- Keeps two steel gear discs apart in a greased reducer. All sizes are about the reducer's axis.
- The discs' faces leave 2 to 2.2 mm. Both faces circle at 0.6 mm radius, opposite each other, up to 3,540 times a minute (0.22 m/s each). The discs also turn together, up to 60 times a minute (0.3 m/s near their rims).
- Each face is solid from 85.3 mm to 95.2 mm across, measured about the disc's own axis; inside that are large holes.
- Fixed steel pins surround the gap and leave 97 mm between them.
- Rollers on the output pins cross the gap and reach out to 83.6 mm.
- Nothing else locates the part. Axial load is slight.
- It may run 60 K warmer than when fitted.
- 3,000 a year.

A loose ring that rubs on two moving steel faces should slide well and need no care, so it is moulded in acetal, 2 mm thick.

The outside is 96 mm, which leaves 1 mm to the pins across the diameter. Acetal grows by about 0.00011 per K, so 60 K adds 96 x 0.00011 x 60 = 0.6 mm, and the ring still turns freely.

The bore is 88 mm. The holes' edges, at 85.3 mm, swing out to 86.5 mm as the discs circle. Even with the ring pushed 0.5 mm to one side, its bore stays outside them, so no hole edge scrapes it. It also clears the rollers.

That leaves a plain ring 4 mm wide, located by the pins around it. It is the same on both faces and can't be fitted the wrong way up.

The part in build123d (millimetres):

```python
"""Disc spacer."""

from math import acos, tan
from build123d import *

SPACER_D, SPACER_BORE, SPACER_T = 96, 88, 2     # acetal: room to grow 0.6 inside the ring pins when warm


def trace(corners):
    """Lines and arcs through corners (r, z). "C" and a size chamfers a corner, "R" rounds it, and "arc" reaches it on a curve.
    Gives (r, z, radius) for each end; the radius is 0 on a line and positive where the arc turns left."""
    path = []
    for k, (r, z, *how) in enumerate(corners):
        if not how or how[0] == "arc":
            path.append((r, z, how[1] if how else 0))
            continue
        here = Vector(r, z)
        back, on = ((Vector(*corners[i % len(corners)][:2]) - here).normalized() for i in (k - 1, k + 1))
        rounded = how[0] == "R"
        reach = how[1] / tan(acos(back.dot(on)) / 2) if rounded else how[1]
        a, b = here + back * reach, here + on * reach
        path += [(a.X, a.Y, 0), (b.X, b.Y, (how[1] if on.cross(back).Z > 0 else -how[1]) if rounded else 0)]
    return path


def section(corners):
    """Half the section of a round piece, as a sketch to revolve about z."""
    path = trace(corners)
    with BuildSketch(Plane.XZ) as half:
        with BuildLine():
            for (*a, _), (*b, radius) in zip(path[-1:] + path, path):
                if radius:
                    RadiusArc(tuple(a), tuple(b), -radius)
                else:
                    Line(tuple(a), tuple(b))
        make_face()
    return half.sketch


def ring(bore, d, z0, z1, edge=0):
    """The corners of a plain ring, chamfered all round if edge is given."""
    how = ("C", edge) if edge else ()
    return [(bore / 2, z0, *how), (d / 2, z0, *how), (d / 2, z1, *how), (bore / 2, z1, *how)]


with BuildPart() as spacer:
    revolve(section(ring(SPACER_BORE, SPACER_D, 0, SPACER_T)), Axis.Z)

result = spacer.part
```
